Two air bellows on the back of a finger, or a bellows and its air inlet, meet at this part, which holds their ends 15 mm apart on one axis, 10 mm above its own underside. Each end must let a rigid 9.2 mm nipple slide through but stop a rubber neck that swells to 10 mm; a key on the neck, 2.6 mm wide, reaches 5.5 mm from the axis toward the finger and must not turn. A plastic pad holds the part down to the cloth: it is 11.2 mm long, has a groove 7.9 mm wide and 1 mm deep, and a 2.3 mm peg in its middle. Each bellows pushes inward with up to 11.6 N. Sweat gets everywhere, and 180,000 are used a year.

With 11.6 N acting 9.5 mm above the middle of the base, the base bends with 110 N mm. A base of 7.5 x 1 mm fits the groove with 0.2 mm for glue on each side. Across the peg hole 5 mm of width is left, so the stress is 110/0.83 = 132 MPa. Stainless 304 takes that, and sweat too.

At this number a progressive die pierces, notches, bends and parts it from 1 mm strip, which must be wider than the 12.4 mm eyes. It is a U, 15 mm over its outer faces, with inside bends of 1 mm radius.

Each leg ends in an eye with a 9.6 mm hole, between the 9.2 mm that must pass and the 10 mm that must not. The eye is 12.4 mm outside, a ring 1.4 mm wide. A notch 2.9 mm wide, down to 5.65 mm from the axis, takes the key with 0.15 mm to spare. The peg hole is 2.5 mm.

The model, in CadQuery:

```python
"""Short anchor. The origin lies on the eyes' axis, at the outer face of one eye; the part runs toward -x, and its underside is at z = -10."""

import cadquery as cq

KEY_W, KEY_REACH, KEY_PLAY = 2.6, 5.5, 0.15  # a key on each neck lies in a notch of the eye, and keeps the bellows from turning
SHORT_ANCHOR = 15
EYE_HEIGHT, EYE_D, EYE_HOLE = 10, 12.4, 9.6
STRIP_T, STRIP_W, STRIP_R = 1, 7.5, 1
PEG_HOLE = 2.5

length = SHORT_ANCHOR

inside = (
    cq.Workplane("XY", origin=(-length / 2, 0, -EYE_HEIGHT + STRIP_T))
    .box(length - 2 * STRIP_T, 2 * STRIP_W, EYE_HEIGHT, centered=(True, True, False))
    .edges("|Y and <Z")
    .fillet(STRIP_R)
)
piece = (
    cq.Workplane("XY", origin=(-length / 2, 0, -EYE_HEIGHT))
    .box(length, STRIP_W, EYE_HEIGHT, centered=(True, True, False))
    .edges("|Y and <Z")
    .fillet(STRIP_R + STRIP_T)
    .cut(inside)
)

for x in (-STRIP_T, -length):
    piece = piece.union(cq.Workplane("YZ", origin=(x, 0, 0)).circle(EYE_D / 2).extrude(STRIP_T))
piece = piece.cut(cq.Workplane("YZ").circle(EYE_HOLE / 2).extrude(1.5 * length, both=True))

notch = cq.Workplane("XY", origin=(0, 0, -KEY_REACH - KEY_PLAY)).box(
    3 * length, KEY_W + 2 * KEY_PLAY, KEY_REACH + KEY_PLAY, centered=(True, True, False)
)
peg_hole = (
    cq.Workplane("XY", origin=(-length / 2, 0, -EYE_HEIGHT))
    .circle(PEG_HOLE / 2)
    .extrude(1.5 * STRIP_T, both=True)
)

result = piece.cut(notch).cut(peg_hole)
```
